A walking robot of about 18 kg needs one carrier on the inner side of each shin for the knee gear, the ankle motor and the ankle bearing; four a year, for dry rooms. Measured down the shin from the knee axis, it meets the gear's 30 mm face at 0 (six M4 on 21 mm, a 6 mm centring pin), a switch that needs a steel target at 34, the motor at 90 (98 mm across, eight M3 on 85 mm, a 36 mm pulley boss passing through), M3 roller posts at 155, 23 mm to each side, adjustable ones at 215, 20 ± 3 mm to each side, belt tensioners on M3 screws at 207.5 and 222.5, 40 mm to each side, and a 42 mm bearing with a 45 mm flange at 272. Gear, motor and bearing flange seat in one plane, pulley flanges turn 8 mm inward of it, the knee passes 30 N m and the belt pulls 800 N.

Everything seats in one plane, so a flat plate does the job. I rout it from 5 mm phenolic laminate, which is light and needs no tooling, and it stays 3 mm clear of the pulley flanges.

M4 threads bearing on laminate would fret under 30 N m. The six knee holes are therefore 6.97 mm, for 7 mm steel sleeves pressed in. Each sleeve takes 30 / (6 × 0.0105) = 476 N, or 14 MPa on 7 × 5 mm of laminate. A 6 mm hole in the middle takes the centring pin.

The outline follows its neighbours: 50 mm wide at the knee, a 100 mm disc behind the motor, arms out to 45 mm for the tensioners and a 58 mm disc round the bearing. That leaves 8 mm of laminate round the 41.97 mm press seat. The 72 mm motor opening clears the pulley boss and saves weight, as do the triangular windows. Slots give the adjustable rollers their 3 mm each way. A countersunk hole at 34 mm takes a steel screw as the switch's target.

The part in CadQuery (millimetres):

```python
"""Inner shank plate. x runs down the shin from the knee axis, z outward.
Gear, motor and bearing flange seat at z = 5; the pulley flanges turn below z = 0."""

import cadquery as cq

KNEE_Z = 372
ANKLE_Z = 100
SHANK = KNEE_Z - ANKLE_Z
M3_CLEAR = 3.4
M3_SINK = 6.8  # ISO 10642
LEAD_IN = 0.4
DOWEL_D = 6
SEAT_GRIP = 0.03


def pairs(*points):
    return [(x, j * y) for x, y in points for j in (-1, 1)]


TARGET_R = 34
CHEEK_T = 5
ACTUATOR_U = 90
ACTUATOR_D = 98
KNEE_SLEEVE_D = 7
KNEE_SLEEVE_SEAT = KNEE_SLEEVE_D - SEAT_GRIP
FIXED_IDLER = (155, 23)
SLIDING_IDLER = (215, 20)
TENSION_V, TENSION_D, TENSION_L = 35, 10, 24
TENSION_BOLTS = [(SLIDING_IDLER[0] + i * 7.5, j * (TENSION_V + TENSION_D / 2)) for i in (-1, 1) for j in (-1, 1)]
HUB_BEARING_D = 42
HUB_SEAT = HUB_BEARING_D - SEAT_GRIP


def disc(d, x):
    return cq.Workplane("XY", origin=(x, 0, 0)).circle(d / 2).extrude(CHEEK_T)


def window(corners, radius=2):
    return cq.Workplane("XY").polyline(corners).close().extrude(CHEEK_T).edges("|Z").fillet(radius)


# Half outline at positive y: x, y, corner radius
u, v = SLIDING_IDLER[0], TENSION_V + TENSION_D
half = [
    (0, 25, 0),
    (30, 25, 20),
    (ACTUATOR_U - 28, 41, 0),
    (ACTUATOR_U + 28, 41, 0),
    (FIXED_IDLER[0] - 12, 30, 12),
    (u - TENSION_L / 2, 30, 5),
    (u - TENSION_L / 2, v, 4),
    (u + TENSION_L / 2, v, 4),
    (u + TENSION_L / 2, 29, 5),
    (SHANK, 29, 0),
]
outline = [(x, y) for x, y, r in half] + [(x, -y) for x, y, r in reversed(half)]

plate = cq.Workplane("XY").polyline(outline).close().extrude(CHEEK_T)
for x, y, r in half:
    if r:
        for j in (-1, 1):
            plate = plate.edges(cq.selectors.NearestToPointSelector((x, j * y, CHEEK_T / 2))).fillet(r)

plate = (
    plate.union(disc(50, 0))
    .union(disc(ACTUATOR_D + 2, ACTUATOR_U))
    .union(disc(58, SHANK))
)

# Knee: output screw sleeves and dowel
plate = (
    plate.faces(">Z").workplane(origin=(0, 0, 0))
    .polarArray(21 / 2, 30, 360, 6)
    .cskHole(KNEE_SLEEVE_SEAT, KNEE_SLEEVE_SEAT + 2 * LEAD_IN, 90)
)
plate = plate.faces(">Z").workplane(origin=(0, 0, 0)).hole(DOWEL_D)

# Actuator
plate = plate.faces(">Z").workplane(origin=(ACTUATOR_U, 0, 0)).hole(72)
plate = (
    plate.faces(">Z").workplane(origin=(ACTUATOR_U, 0, 0))
    .polarArray(85 / 2, 22.5, 360, 8)
    .hole(M3_CLEAR)
)

# Idlers
plate = (
    plate.faces(">Z").workplane(origin=(0, 0, 0))
    .pushPoints(pairs(FIXED_IDLER) + TENSION_BOLTS)
    .hole(M3_CLEAR)
)
plate = (
    plate.faces(">Z").workplane(origin=(0, 0, 0))
    .pushPoints(pairs(SLIDING_IDLER))
    .slot2D(M3_CLEAR + 6, M3_CLEAR, 90)
    .cutThruAll()
)

# Windows
u = (FIXED_IDLER[0] + SLIDING_IDLER[0]) / 2
for j in (-1, 1):
    plate = plate.cut(window([(20, j * 19), (29, j * 4), (40, j * 21)]))
    plate = plate.cut(window([(u - 20, j * 18), (u - 2, j * 4), (u + 16, j * 18)]))
plate = plate.cut(window([(u - 26, -13), (u - 8, 0), (u - 26, 13)]))
plate = plate.cut(window([(u + 22, -13), (u + 4, 0), (u + 22, 13)]))

# Target screw and hub bearing seat
plate = plate.faces(">Z").workplane(origin=(TARGET_R, 0, 0)).cskHole(M3_CLEAR, M3_SINK, 90)
plate = plate.faces(">Z").workplane(origin=(SHANK, 0, 0)).cskHole(HUB_SEAT, HUB_SEAT + 2 * LEAD_IN, 90)

result = plate
```
